A purifier's upright membrane vessel is opened from above, about once a year, to change its element. Design the closure.

Datum: the vessel's rim, z up.

- The vessel has a 68 mm male thread of 3 mm pitch, from 8 to 20 mm below the rim. Above it, a 59.6 mm nose carries a 59 x 2.5 mm O-ring that wants about 20% squeeze. Below the thread, 20 mm under the rim, a 77 mm flange stops the closure.
- The element's upper stem is 17 mm across, closed, and ends at z 19. It must stay centred and must not lift by more than 1 mm.
- The surrounding chassis reaches z 22, so a tool gets a hold only above that. The tool is a 24 mm socket, with about 3 N m.
- A lid passes over at z 33.5, and a wall stands 45 mm from the axis.
- Rated pressure is 8 bar; three times that must be survived. Water is at 2 to 35 °C.
- Yearly need: 3,000.

At 8 bar the cap is pushed up by π x 31.8² x 0.8 = 2,540 N, three times that in the burst test. Glass-filled polypropylene with 4.5 mm walls, 3.2 mm at the hexagon's flats, and a rounded crown carries it into four turns of thread. The smooth seal bore is 63.6 mm, which leaves the O-ring a 2.0 mm gland and keeps the thread dry.

The hexagon starts at z 24, clear of the chassis, and ends at z 32 under the lid. It is hollow, so the moulding has no thick lump there. A pin in the hollow ends at z 19.5 and limits the element's lift to 0.5 mm. A ring below the ceiling, 18.2 mm inside, centres the stem.

Twelve grip ribs stand on the skirt. They reach 40 mm from the axis, inside the wall's 45. The part is injection moulded, fed at the hexagon, with a core that unscrews.

CAD program (CadQuery, mm):

```python
"""Membrane cap."""

from math import cos, pi, radians, sin, tan
import cadquery as cq

VESSEL_WALL = 4.5
NOSE = 4
SEAL_STEP = 2.2
HOUSING_D = 68
NECKS = {HOUSING_D: (4, 12)}  # length of the plain land and of the thread
HOUSING_L = 292
HOUSING_FLOOR = 13
CAP_AF = 24
CAP_H = 32
ELEMENT_L = 298
STEM_D = 17


def rise(run, angle):
    return run * tan(radians(angle))


def outline(*points):
    """A polygon; a third number rounds that corner."""
    corners = [p[:2] for p in points]
    sketch = cq.Sketch().polygon(corners + corners[:1])
    for u, v, radius in (p for p in points if len(p) == 3):
        sketch = sketch.vertices(cq.selectors.NearestToPointSelector((u, v, 0))).fillet(radius).reset()
    return sketch


def turned(*points):
    """A solid about Z from (radius, z) corners."""
    return cq.Workplane("XZ").placeSketch(outline(*points)).revolve(360, (0, 0), (0, 1))


def neck_length(d):
    return NOSE + sum(NECKS[d])


def closure(d, height, features):
    """A domed cap for that neck. Its bore squeezes the O-ring by a fifth, ahead of the thread, which stays dry."""
    r, seal, start, skirt = d / 2, d / 2 - SEAL_STEP, 1 - NOSE - NECKS[d][0], -neck_length(d)
    crown, top = seal - rise(height, 1), height + VESSEL_WALL
    cap = turned((0, skirt), (r + VESSEL_WALL, skirt), (r + VESSEL_WALL - 0.2, start + 1), (seal + VESSEL_WALL, start + 6),
                 (crown + VESSEL_WALL, top, top - 1.5), (0, top))
    bore = turned((0, skirt), (r, skirt), (r, start), (seal + 0.5, start), (seal + 0.07, start + 1.5), (seal - 0.04, 0),
                  (crown, height, height - 1.5), (0, height))
    return cap.union(features).cut(bore)


height, skirt = HOUSING_FLOOR + ELEMENT_L + 0.5 - HOUSING_L, neck_length(HOUSING_D)
grip = (
    cq.Workplane("XY", origin=(0, 0, -skirt))
    .placeSketch(cq.Sketch().rect(6, 3).vertices().fillet(1))
    .extrude(skirt, taper=1)
    .val()
)
grips = (
    cq.Workplane("XY")
    .polarArray(HOUSING_D / 2 + VESSEL_WALL - 1.5, 0, 360, 12)
    .eachpoint(lambda loc: grip.moved(loc))
)
cap = closure(HOUSING_D, height, grips)

# above the chassis, for a 24 mm socket
corner = CAP_AF / 2 / cos(pi / 6)
hexagon = (
    cq.Workplane("XY", origin=(0, 0, height + VESSEL_WALL))
    .placeSketch(outline(*[(corner * cos(i * pi / 3), corner * sin(i * pi / 3), 1.5) for i in range(6)]))
    .extrude(CAP_H - height - VESSEL_WALL, taper=1)
)
cap = cap.union(hexagon)
ledge = cap.faces("|Z").faces(">Z[-2]").val()
cap = cap.newObject(ledge.innerWires()[0].Edges()).fillet(2)

r, hollow = STEM_D / 2, CAP_H - 3.5  # a ring centres the element's upper end, and a pin in the hollow hexagon keeps it down
cap = cap.union(turned((0, height + 1), (r + 2.4, height + 1), (r + 2.2, height - 6), (0, height - 6)))
cap = cap.cut(turned((0, height - 6), (r + 0.6, height - 6), (r + 0.2, hollow, 2), (2.2, hollow, 1), (2, height), (0, height)))

result = cap
```
